- Closes the electronics room in the side of a robot arm's elbow housing, and comes off for service.
- Datum: the joint's axis, on the housing's flat face.
- The housing's outline is 132 mm wide (x ±66) and runs from y -62 to 92. Corner radii: 62 at lower left, 36 at lower right, 3 at the top.
- Eight M4 threads, 9 mm deep, at (-56, 78), (0, 80), (56, 78), (-56, 25), (58, 28), (-45, -31.5), (0, -55) and (45, -31.5).
- Sealed to IP65 with a film of sealant.
- This is the arm's outer side: it brushes door frames and walls.
- One per robot, 40 robots a year.

The lid needs a flat sealing face and an outer edge that slides off a door frame. I mill it from 6061-T6 in two set-ups, to the housing's own outline so that no ledge is left to catch.

It is 3 mm thick, and an M4 × 10 button screw then still has 7 mm of thread in the housing. Eight 4.5 mm holes match the threads and spread the clamp round the sealant.

The outer rim gets a 2 mm bevel. The closest screw, at (0, -55), is 7 mm from the edge; its head reaches out 3.8 mm, so 1.2 mm of flat remains between head and bevel.  The inside is left plain, since the electronics stand on the housing and the lid can be lifted without disturbing them.

The model, in FreeCAD:

```python
"""Elbow lid. The origin is on the joint's axis, 80 mm inside the housing's flat face, and z points into the housing:
the sealing face is at z = -80, the bevelled outer face at z = -83."""

import math
import FreeCAD as App
import Part
from FreeCAD import Vector

CLEAR = {3: 3.4, 4: 4.5, 5: 5.5, 6: 6.6, 8: 9, 10: 11}  # ISO 273, medium
BIG = dict(module=3.5, d=31.5, half=66, box=26)
LID_AT = -80
LID_T = 3
ELBOW = dict(worm=BIG, teeth=27, r=62)


def polar(r, angle):
    return r * math.cos(math.radians(angle)), r * math.sin(math.radians(angle))


def on_circle(pcd, angles):
    return [polar(pcd / 2, angle) for angle in angles]


def holes(part, points, d, start, end):
    return part.cut([Part.makeCylinder(d / 2, end - start + 2, Vector(x, y, start - 1)) for x, y in points])


def bevel(part, level, size):
    """Chamfers the outer rim of the faces at that level."""
    return part.makeChamfer(size, [e for e in part.Edges if abs(e.CenterOfMass.z - level) < 0.01])


ELBOW_LID_SCREWS = [(-56, 78), (0, 80), (56, 78), (-56, 25), (58, 28), *on_circle(110, (215, 270, 325))]


def centres(joint):
    return (joint["worm"]["d"] + joint["worm"]["module"] * joint["teeth"]) / 2


def elbow_plate(start, end):
    half, r = BIG["half"], ELBOW["r"]
    top = centres(ELBOW) + BIG["box"]
    plate = Part.makeBox(2 * half, top + 3 + r, end - start, Vector(-half, -r, start))
    for x, y, radius in [(-half, -r, r), (half, -r, 36), (half, top + 3, 3), (-half, top + 3, 3)]:
        corner = Vector(x, y, (start + end) / 2)
        plate = plate.makeFillet(radius, [e for e in plate.Edges if (e.CenterOfMass - corner).Length < 0.01])
    return plate


screws = ELBOW_LID_SCREWS

part = elbow_plate(LID_AT - LID_T, LID_AT)
part = bevel(part, LID_AT - LID_T, 2)
part = holes(part, screws, CLEAR[4], LID_AT - LID_T, LID_AT)

result = part
Part.show(result)
```
